If a limit switch fails, the slides of a wafer polisher run against fixed end stops, and a pad on each stop must soften the blow. Two pads at a time meet the end faces of two guide blocks, with about 100 kg behind them at up to 200 mm/s. The drive may still be pushing, with up to 2,100 N on the level slide and 6,000 N on the upright one, which carries about 50 kg at up to 100 mm/s. Measured from the rail's mounting face, the stop's face is 40 mm wide and 25 mm high, and the blocks, at least 42 mm wide, begin at 5 mm; the stop can stand no more than 5 mm beyond the rail's end. The place is dry but greasy, and six pads in each machine make 180 a year.

The moving mass brings ½ × 100 kg × (0.2 m/s)² = 2 J. The drive's screw and rotor, with about 2 × 10⁻⁴ kg m² at 20 revolutions a second, bring ½ × 2 × 10⁻⁴ kg m² × (126/s)² = 1.6 J more, which makes 1.8 J for each pad. Polyurethane takes such a blow and withstands grease. If a pad gives by 1 mm, the blow's mean force on it is 1.8 J / 0.001 m = 1,800 N; metal on metal would give far less and strike far harder. Half the drive's push comes on top, which makes 1,800 + 1,050 = 2,850 N. On the upright slide the mass brings only 0.25 J, but screw and rotor again 1.6 J, so the blow is about 925 N; with half the push, 3,000 N, and half the weight, 250 N, the mean force on each pad is about 4,200 N. As the force rises while the pad gives, it peaks at about twice its mean, 5,700 N on the level slide and 8,400 N on the upright one. Block and pad meet there on about 550 mm², so the pressure peaks at about 15 N/mm², which polyurethane of 90 Shore A bears in a rare blow.

The pad is cut from 3 mm sheet, which fits between the rail's end and the stop with 2 mm to spare. It is as wide as the stop, 40 mm, to use the whole face. Its height is 22 mm: glued flush with the stop's top, it leaves the lowest 3 mm bare, where no block reaches. The corners have a radius of 2 mm. It needs no holes, since the blow presses it onto the stop and the glue only keeps it in place.

The model, in CadQuery:

```python
"""Buffer. Y = 0 is the rail's mounting face, and heights above it run toward -Y; the rail runs along Z."""

import cadquery as cq

RAIL_EDGE_H = 3
STOP_W = 40
STOP_H = 25
BUFFER_T = 3

result = (
    cq.Workplane("XY")
    .center(0, -(STOP_H + RAIL_EDGE_H) / 2)
    .box(STOP_W, STOP_H - RAIL_EDGE_H, BUFFER_T)
    .edges("|Z")
    .fillet(2)
)
```
